The last gear of a small robot's gearbox drives a road wheel at one end and a light sensor disc at the other, both pushed onto a TT-pattern shaft 37 mm long, 5.4 mm across, with flats 3.7 mm apart. Along the shaft from the gearbox's middle, the housing's outer faces are at ±9.3 mm with 5.6 mm bores, a free gear turns on the shaft up to +5.6, and the housing's inner wall is at +7.9. An acetal pinion of 12 teeth (module 0.5, shift +0.3), centred 11.95 mm away at +5.2 to +7.8, drives it at 3:1 inside a housing of 9.7 mm radius. The wheel's hub begins at -10.3 and grips beyond its 3 mm lead-in, its 65 mm tyre carries 5.5 N at -28.8 and takes 3 N sideways at the floor, and stall torque is 40 N mm; we need 40,000 a year.

I mould gear and shaft as one piece, so no joint has to carry the 40 N mm. PA6 suits the acetal pinion and is tough enough for the overhung wheel.

The gear has 36 teeth with a shift of -0.3 and is 18.8 mm over the tips. Its teeth fill +5.7 to +7.6, and an 8 mm collar runs on to +7.8, so there is 0.1 mm of play on each side and only the collar rubs on the wall.

The round journal reaches ±9.8, just past the housing, and the flats take the last 8.7 mm at each end. They are the weak section: 5.5 × 19 + 3 × 32.5 = 202 N mm over about 10 mm³ gives 20 MPa. A 1.6 mm core, slightly wider at the ends, runs right through and keeps the wall even. Slides in the mould form the shaft ends, so journals and flats need no draft.

The part in CadQuery (millimetres):

```python
"""Output shaft. The output gear with both shaft ends, TT pattern: 5.4 across, 3.7 over the flats."""

import math
import cadquery as cq

PIN_DRAFT = 0.55
SHAFT_D, SHAFT_FLATS, SHAFT_L, SHAFT_BORE, SHAFT_FLAT_L = 5.4, 3.7, 37, 1.6, 8.7
MODULE, PRESSURE_ANGLE, BACKLASH, SHIFT = 0.5, 20, 0.1, 0.3
ADDENDUM, DEDENDUM = 1.1, 1.35  # long teeth keep the contact ratio over 1 with the play of the moulded bores
LARGE_TEETH = 36
SHAFT_BOSS_D = 8
OUTPUT_LEVELS = (5.7, 7.6, 7.8)  # wheel, collar, top


def tan(angle):
    return math.tan(math.radians(angle))


def polar(radius, angle):
    return radius * math.cos(angle), radius * math.sin(angle)


def two_flats(diameter, across):
    """A circle with two flats: the section of the TT shaft."""
    r, y = diameter / 2, across / 2
    x = math.sqrt(r**2 - y**2)
    return (
        cq.Workplane("XY")
        .moveTo(x, -y)
        .threePointArc((r, 0), (x, y))
        .lineTo(-x, y)
        .threePointArc((-r, 0), (-x, -y))
        .close()
    )


def tooth_angle(teeth, shift, radius):
    """Half the angle that an involute tooth takes at that radius, without backlash."""
    pressure = math.radians(PRESSURE_ANGLE)
    local = math.acos(min(1, MODULE * teeth / 2 * math.cos(pressure) / radius))
    return (math.pi / 2 + 2 * shift * math.tan(pressure)) / teeth + math.tan(pressure) - pressure - math.tan(local) + local


def spur(teeth, shift, level):
    """The outline of an involute gear with a tooth on +X, at that level."""
    pitch = MODULE * teeth / 2
    root, tip = pitch + MODULE * (shift - DEDENDUM), pitch + MODULE * (shift + ADDENDUM)
    start = pitch * math.cos(math.radians(PRESSURE_ANGLE))
    middle = (start + tip) / 2
    foot, waist, land = [tooth_angle(teeth, shift, r) - BACKLASH / 4 / pitch for r in (start, middle, tip)]
    step = 2 * math.pi / teeth
    gear = cq.Workplane("XY", origin=(0, 0, level)).moveTo(*polar(root, -foot))
    for k in range(teeth):
        at = k * step
        gear = (
            gear.lineTo(*polar(start, at - foot))
            .threePointArc(polar(middle, at - waist), polar(tip, at - land))
            .lineTo(*polar(tip, at + land))
            .threePointArc(polar(middle, at + waist), polar(start, at + foot))
            .lineTo(*polar(root, at + foot))
            .lineTo(*polar(root, at + step - foot))
        )
    return gear.close()


wheel, collar, top = OUTPUT_LEVELS

shaft = (
    two_flats(SHAFT_D, SHAFT_FLATS)
    .extrude(SHAFT_L / 2, both=True)
    .faces("<Z or >Z")
    .edges()
    .chamfer(0.3)
)
middle_part = cq.Workplane("XY").circle(SHAFT_D / 2).extrude(SHAFT_L / 2 - SHAFT_FLAT_L, both=True)
gear = spur(LARGE_TEETH, -SHIFT, wheel).extrude(collar - wheel)
boss = cq.Workplane("XY", origin=(0, 0, collar)).circle(SHAFT_BOSS_D / 2).extrude(top - collar)

# The room that the mould's two pins leave: they meet at half length, and are wider by the draft at their feet
pin_foot = SHAFT_BORE / 2 + SHAFT_L / 2 * tan(PIN_DRAFT)
core_pins = (
    cq.Workplane("XZ")
    .polyline([
        (0, -SHAFT_L / 2),
        (pin_foot, -SHAFT_L / 2),
        (SHAFT_BORE / 2, 0),
        (pin_foot, SHAFT_L / 2),
        (0, SHAFT_L / 2),
    ])
    .close()
    .revolve(360, (0, 0, 0), (0, 1, 0))
)

result = shaft.union(middle_part).union(gear).union(boss).cut(core_pins)
```
